This shaft takes a hollow motor's torque to the strain-wave reducer that rolls a robot's wrist. Measure from the motor's front face, forward positive.

The rotor has a plain 16 mm through bore and is 20 mm outside. The reducer's input has a splined hole from 5 to 26 mm: involute, module 0.3, 50 teeth, pressure angle 20 degrees, for a shaft of 15.6 mm over the teeth. The reducer is slid on after the shaft is in the rotor.

A second shaft, 11.7 mm thick, runs through the middle at its own speed and must not touch. Peak torque is 74 Nm at the reducer's output, which takes about 1.3 Nm here at 80:1 and 70% efficiency, at up to 4,600 rpm. The space is closed and dry. 800 a year.

The inner shaft makes this one a tube. A 12.6 mm bore leaves 0.45 mm all round it.

The tube is C45, 60 mm long: 26 mm stand out of the motor and 34 mm lie in the rotor. The front 20 mm carry the hobbed spline. Behind it, a 14.2 mm neck gives the hob room to run out. That neck is the weakest section, with a wall of 0.8 mm, and at 1.3 Nm it sees 1300 / (2π × 6.7² × 0.8) ≈ 6 MPa.

The last 29 mm are ground to 16.02 mm and pressed into the rotor. The 0.02 mm of interference gives about 30 MPa of pressure, and so 0.12 × 30 × π × 16 × 29 × 8 ≈ 42 Nm of grip. No key is needed, and its seat would leave little of this 1.7 mm wall.

The spline slides into the reducer, so the two can be parted without a puller. Centreless grinding finishes the outside.

CAD program (FreeCAD, mm):

```python
"""A4 shaft. z = 0 is its splined front end, 26 mm in front of the motor's face; z runs back into the rotor."""

import math
import FreeCAD as App
import Part
from FreeCAD import Vector

LEAD_IN = 0.5
SHRUNK = 0.02  # interference of a seat that carries torque
SPLINE_MODULE, SPLINE_L, SPLINE_UNDER, HOB_RELIEF = 0.3, 20, 0.3, 6  # a fine involute spline, whose tips stay under the shaft's nominal diameter
SPLINE_BACKLASH = 0.04
A4_TUBE_D = 16
BORE, LENGTH, THIN_TO = 12.6, 60, 31
SPLINE_TEETH = round((A4_TUBE_D - SPLINE_UNDER) / SPLINE_MODULE) - 2
SPLINE_END = SPLINE_L + 1


def polar(r, degrees):
    return Vector(r * math.cos(math.radians(degrees)), r * math.sin(math.radians(degrees)), 0)


def spun(points):
    """The solid that a half section of (radius, height) sweeps about z."""
    outline = [Vector(r, 0, z) for r, z in points]
    face = Part.Face(Part.makePolygon(outline + outline[:1]))
    return face.revolve(Vector(0, 0, 0), Vector(0, 0, 1), 360)


def involute(pitch_r, half_angle, r):
    """Half the angle that a 20 degree involute tooth takes at radius r, in radians."""
    base, inv = pitch_r * math.cos(math.radians(20)), lambda a: math.tan(a) - a
    return half_angle + inv(math.radians(20)) - inv(math.acos(min(base / r, 1)))


def cut_teeth(blank, m, teeth, length, backlash):
    """Takes the gaps of a spur gear from its blank; a tooth stands on +x."""
    pitch_r = m * teeth / 2
    root, tip = pitch_r - 1.25 * m, pitch_r + 1.2 * m
    half = (math.pi * m / 2 - backlash) / 2 / pitch_r
    flank = [(r, math.degrees(involute(pitch_r, half, r))) for r in (root + (tip - root) * (k / 4) ** 1.5 for k in range(5))]
    left, right = [polar(r, a) for r, a in flank], [polar(r, 360 / teeth - a) for r, a in flank]
    left_curve, right_curve = Part.BSplineCurve(), Part.BSplineCurve()
    left_curve.interpolate(left)
    right_curve.interpolate(right)
    gap = Part.Wire([
        left_curve.toShape(),
        Part.LineSegment(left[-1], right[-1]).toShape(),
        right_curve.toShape(),
        Part.LineSegment(right[0], left[0]).toShape(),
    ])
    room = Part.Face(gap).extrude(Vector(0, 0, length))
    return blank.cut([room.rotated(Vector(0, 0, 0), Vector(0, 0, 1), k * 360 / teeth) for k in range(teeth)])


def shaft_profile():
    """(radius, z) along the shaft, with a chamfer at each end, a relief for the hob and ramps up to its shank and its seat."""
    r = (A4_TUBE_D + SHRUNK) / 2
    shank = SPLINE_MODULE * (SPLINE_TEETH + 2) / 2
    neck = shank - 2.35 * SPLINE_MODULE
    return [
        (shank - LEAD_IN, 0),
        (shank, LEAD_IN),
        (shank, SPLINE_L),
        (neck, SPLINE_END),
        (neck, SPLINE_END + HOB_RELIEF),
        (shank, SPLINE_END + HOB_RELIEF + 1),
        (shank, THIN_TO - 2),
        (r, THIN_TO),
        (r, LENGTH - LEAD_IN),
        (r - LEAD_IN, LENGTH),
    ]


piece = spun([(BORE / 2, 0), *shaft_profile(), (BORE / 2, LENGTH)])
piece.rotate(Vector(0, 0, 0), Vector(0, 0, 1), 180 / SPLINE_TEETH)  # the seam lies in a gap, so every tooth stays whole

result = cut_teeth(piece, SPLINE_MODULE, SPLINE_TEETH, SPLINE_END, SPLINE_BACKLASH)
Part.show(result)
```
